This is the fixed rail of a motor-driven slide, standing on a flat bed. Measured from its motor end, centre line and underside, it holds two 6 mm guide rods along its 195 mm length, 19 mm to each side and 10 mm up. Rollers press each rod inward with up to 166 N, at up to 30 degrees above or below the horizontal, and sweep to within 20.7 mm of the centre line. An end plate at each end is held by two M4 screws, 10 mm to each side and 10 mm up, which reach up to 12.5 mm in; those at the far end pull with about 200 N each, or 1.5 kN in a stall. A 5 mm stop pin stands 20.5 mm from the motor end, 10 mm off centre. M4 bed screws come from below in two rows 20 mm apart, at any spacing. The carriage passes 22 mm up. We need 1,500 a year for indoor machines.

Bed screws at any spacing ask for slots, and rods held from end to end ask for grooves. One extruded section gives both, and 290 m a year justifies a die. I use 6063, 40 x 20 mm, with 6.2 mm slot mouths 20 mm apart.

Each rod lies in a 90 degree vee. A force within 30 degrees of the horizontal falls between the vee's faces and seats the rod. The groove is extruded 6.2 mm wide, with a bead on each lip. Rolling the beads flat closes the mouth to about 5.7 mm, less than the rod, so the rod cannot leave.

The two core holes lie where the plate screws need them and are tapped M4, 14 mm deep, at both ends. The pin's 5 mm hole is drilled from one top slot through to the slot below it, beyond those threads. The ends are milled square in one holding, because both plates seat on them.

CAD program (CadQuery, mm):

```python
"""Base. x runs from the motor end, y from the centre line and z from mid-height, 10 mm above the underside."""

import cadquery as cq

STROKE, OVERRUN = 100, 1.4  # the working stroke, and the way from each of its ends to the stop
AXIS_Z = 37  # screw axis above the underside of the base
DIE_R = 0.4  # smallest corner of an extrusion
COUPLING_END = 22
FLANGE_T = 8
BEARING_PROUD = 0.2  # the screw's bearing stands this far out of the far end plate, toward the carriage
RETAINER_T = 1
STOP_D = 5
STOP_GAP = 1
STOP_X = COUPLING_END + STOP_GAP - STOP_D / 2
CARRIAGE_L = 60
BASE_L = COUPLING_END + STOP_GAP + FLANGE_T + CARRIAGE_L + STROKE + 2 * OVERRUN + RETAINER_T + BEARING_PROUD
BASE_W, BASE_H, BASE_R = 40, 20, 1
SLOT6 = dict(mouth=6.2, lip=1.8, inside=11, side=1.5, depth=6)
BASE_CORE_D, BASE_WALL, BASE_THREAD_L = 3.3, 1.5, 14
ROD_D = 6
ROD_Y = 19
FIX_POINTS = [(s * BASE_H / 2, BASE_H / 2 - AXIS_Z) for s in (-1, 1)]  # the base's cores, from the screw axis
STOP_Y = BASE_H / 2  # in the far top slot


def mirrored(half):
    """A closed outline from its right half."""
    return half + [(-x, y) for x, y in reversed(half)]


def slot_outline(module, mouth, lip, inside, side, depth):
    """A T-slot that opens toward +y, about the middle of its cell."""
    face = module / 2
    floor = inside / 2 - (depth - lip - side)
    return mirrored([(floor, face - depth), (inside / 2, face - lip - side), (inside / 2, face - lip), (mouth / 2, face - lip), (mouth / 2, face)])


def profile(length, module, corner, slot, slot_angles, core_d, wall):
    """Two square cells side by side, with T-slots, core holes and a void between them."""
    outline = slot_outline(module, **slot)
    web_x, web_y = outline[0]
    neck = (module - slot["inside"]) / 2 - wall
    waist, top = module / 2 - web_y, module / 2 - wall
    void = [(neck, top), (neck, web_x + waist - neck), (waist, web_x)]

    body = (
        cq.Workplane("XY")
        .box(length, 2 * module, module, centered=(False, True, True))
        .edges("|X")
        .fillet(corner)
    )
    t_slot = cq.Workplane("YZ").polyline(outline).close().extrude(length)
    for y in (-module / 2, module / 2):
        for angle in slot_angles:
            body = body.cut(t_slot.rotate((0, 0, 0), (1, 0, 0), angle).translate((0, y, 0)))
    body = body.cut(
        cq.Workplane("YZ")
        .polyline(mirrored([(x, -y) for x, y in void] + void[::-1]))
        .close()
        .extrude(length)
    )
    body = (
        body.edges("|X")
        .filter(lambda e: abs(e.Center().y) < module - corner - 0.1 or abs(e.Center().z) < module / 2 - corner - 0.1)
        .fillet(DIE_R)
    )
    cores = cq.Workplane("YZ").pushPoints([(-module / 2, 0), (module / 2, 0)]).circle(core_d / 2).extrude(length)
    return body.cut(cores)


def rod_groove():
    """Each rod lies in a 90 degree vee. The beads on the groove's lips are rolled flat, which closes it tight round the rod."""
    apex, half = ROD_Y - ROD_D / 2 ** 0.5, ROD_D / 8 ** 0.5
    return (
        cq.Workplane("YZ")
        .moveTo(apex, 0)
        .lineTo(apex + half, half)
        .threePointArc((ROD_Y + ROD_D / 2, 0), (apex + half, -half))
        .close()
        .extrude(BASE_L)
        .edges("|X")
        .edges("<Y")
        .fillet(DIE_R)
    )


base = profile(BASE_L, BASE_H, BASE_R, SLOT6, (0, 180), BASE_CORE_D, BASE_WALL)

groove = rod_groove()
base = base.cut(groove).cut(groove.rotate((0, 0, 0), (1, 0, 0), 180))

for x, depth in ((0, BASE_THREAD_L), (BASE_L, -BASE_THREAD_L)):
    threads = (
        cq.Workplane("YZ", origin=(x, 0, 0))
        .pushPoints([(y, 0) for y, _ in FIX_POINTS])
        .circle(4 / 2)  # M4
        .extrude(depth)
    )
    base = base.cut(threads)

stop_hole = cq.Workplane("XY").center(STOP_X, STOP_Y).circle(STOP_D / 2).extrude(BASE_H / 2, both=True)
base = base.cut(stop_hole)

result = base
```
